A gas jet carries the small test flame across a cup of hot oil in an ASTM D92 tester.

- Tip: 1.6 mm across, with a 0.8 mm orifice.
- The tip's centre passes 1.95 mm above the cup's rim; the standard allows 2 mm.
- The hot rim rises by 0.4 mm, and the jet must never touch it.
- The jet points 5° downwards towards its tip.
- It is silver brazed to a tube 3 mm outside and 2 mm inside; the tube's end lies 9 mm behind the tip.
- Gas: propane at 50 mbar.
- The flame burns at the tip, and the sweep is slow, so forces are negligible.
- 120 a year.

A tip as thick as the 3 mm tube would clear the rim by 1.95 − 1.5 = 0.45 mm, and by only 0.05 mm once the rim has risen. So the jet tapers from 3 mm at the tube to 1.6 mm at the tip. With the 5° dip, its lowest metal stays about 1.1 mm over the cold rim and 0.7 mm over the hot one.

It is turned in 303, which cuts cleanly at this size, stands the flame and takes silver braze. A 0.8 mm drill through the full length would wander and break. A 1.1 mm bore therefore comes in from behind for 8 mm, and the fine orifice is only the last 4 mm or so. The wall at the tip is 0.4 mm.

A spigot 1.95 mm across and 3 mm long enters the tube's 2 mm bore. It centres the jet and leaves a thin gap for the braze.

CAD program (FreeCAD, mm):

```python
"""Jet, drawn upright: z = 0 is the end of the tube, and the tip is at the top, at z = 9."""

import FreeCAD as App
import Part
from FreeCAD import Vector

TUBE_D = 3
JET_TIP, JET_ORIFICE, JET_L = 1.6, 0.8, 9  # tip and orifice from ASTM D92
JET_SPIGOT, JET_BORE = (1.95, 3), (1.1, 8)


def drilled(d, depth, point):
    """Blind hole, upwards from the point, that ends in the point of a 118 degree drill."""
    hole = Part.makeCylinder(d / 2, depth, point)
    tip = Part.makeCone(d / 2, 0, 0.3 * d, point + Vector(0, 0, depth))
    return [hole, tip]


spigot = Part.makeCylinder(JET_SPIGOT[0] / 2, JET_SPIGOT[1], Vector(0, 0, -JET_SPIGOT[1]))
collar = Part.makeCylinder(TUBE_D / 2, 1.5)
taper = Part.makeCone(TUBE_D / 2, JET_TIP / 2, JET_L - 1.5, Vector(0, 0, 1.5))
part = spigot.multiFuse([collar, taper]).removeSplitter()

part = part.cut(Part.makeCylinder(JET_ORIFICE / 2, JET_L))
for tool in drilled(*JET_BORE, Vector(0, 0, -JET_SPIGOT[1])):
    part = part.cut(tool)

result = part.removeSplitter()
Part.show(result)
```
